This shaft drives both rear wheels of a small toy car, 200,000 a year. Measure from its middle, plus to the left, in mm.

It runs in greased plastic half bores of 4.2 at 4.7 to 6.2 and 25.1 to 28. A gear cluster spins loose on it from 6.4 to 20.3, with a 4.12 bore that opens to 6.4 diameter beyond 19.3; it is fitted over the right end. The final gear, bore 4.52, sits from 20.7 to 24.8, must turn with the shaft and stay in its place; it is fitted over the left end.

A wheel hub is pressed on each end. Its bore is 4 from 42 to 45, narrows to 3.52 at 50.5 and ends at 56.5. The hubs turn in the ends of the axle tube, at 48 to 51 on either side, which carry the wheels. A knock from the side can put 20 N on a wheel's rim, 17.5 from the axis. A stalled motor puts 0.11 N m on the shaft, and either wheel may have to take all of it. Dust gets in, water does not.

Two gears have to pass over the ends, and three parts have to grip. That asks for a stepped shaft, and heading forms the steps from wire without cutting chips.

The journals are 4 mm. The ends are reduced to 3.6 mm and knurled for the hubs, so the loose cluster's 4.12 mm bore slides over the knurls unharmed. The final gear gets its own 4.6 mm knurled seat, 0.08 mm over its bore. It slides freely along the 4 mm journal and bites only at its place.

A 6 mm collar, 1.2 mm wide, is the shoulder it is pressed against. The collar turns inside the cluster's 6.4 mm recess, so it takes hardly any length.

Strength is no issue: 110 N mm on 3.6 mm gives 12 MPa in shear. Bending is the larger load: a 20 N knock at the rim's edge, 17.5 mm off the axis, makes 350 N mm, or at most 76 MPa on 3.6 mm. Even soft C10C yields only at about 180 MPa. Soft C10C steel heads well and is enough. Nickel plating keeps rust out of the plastic bearings. The tips are chamfered to enter the hubs.

CAD program (build123d, mm):

```python
"""Rear shaft."""

from build123d import *

SHAFT_D = 4
REAR_SHAFT = 113
SHAFT_END_D, GEAR_SEAT_D, COLLAR = 3.6, 4.6, (6, 1.2)  # stepped, so that each gear clears the knurls that it passes
FINAL_X = (20.7, 24.5, 24.8)
HUB_STEP = 45
HUB_TAPER = 5.5


def outline(points, r=0):
    clockwise = sum(a[0] * b[1] - a[1] * b[0] for a, b in zip(points, points[1:] + points[:1])) < 0
    with BuildSketch() as sketch:
        Polygon(*(points[::-1] if clockwise else points), align=None)
        if r:
            fillet(sketch.vertices(), r)
    return sketch.sketch


def spin(profile, mode=Mode.ADD, on=Plane.XY):
    """Revolves a profile of (radius, height) about the plane's normal."""
    add(on * Solid.revolve(Plane.XZ * outline(profile).face(), 360, Axis.Z), mode=mode)


def shaft_end(length, step, taper):
    """One end of a shaft, from its journal outward."""
    r = SHAFT_END_D / 2
    return [(SHAFT_D / 2, step), (r, step + taper), (r, length / 2 - 0.5), (r - 0.3, length / 2), (0, length / 2)]


def shaft_profile(length, step, taper):
    r, seat, collar, (start, end, hub) = SHAFT_D / 2, GEAR_SEAT_D / 2, COLLAR[0] / 2, FINAL_X
    back = start - COLLAR[1]
    middle = [(r, back - 0.2), (r + 0.2, back), (collar - 0.2, back), (collar, back + 0.2), (collar, start), (seat + 0.15, start), (seat, start + 0.15), (seat, end - 0.2), (r, hub)]
    return [(radius, -z) for radius, z in shaft_end(length, step, taper)[::-1]] + middle + shaft_end(length, step, taper)


with BuildPart() as shaft:
    spin(shaft_profile(REAR_SHAFT, HUB_STEP, HUB_TAPER))

result = shaft.part
```
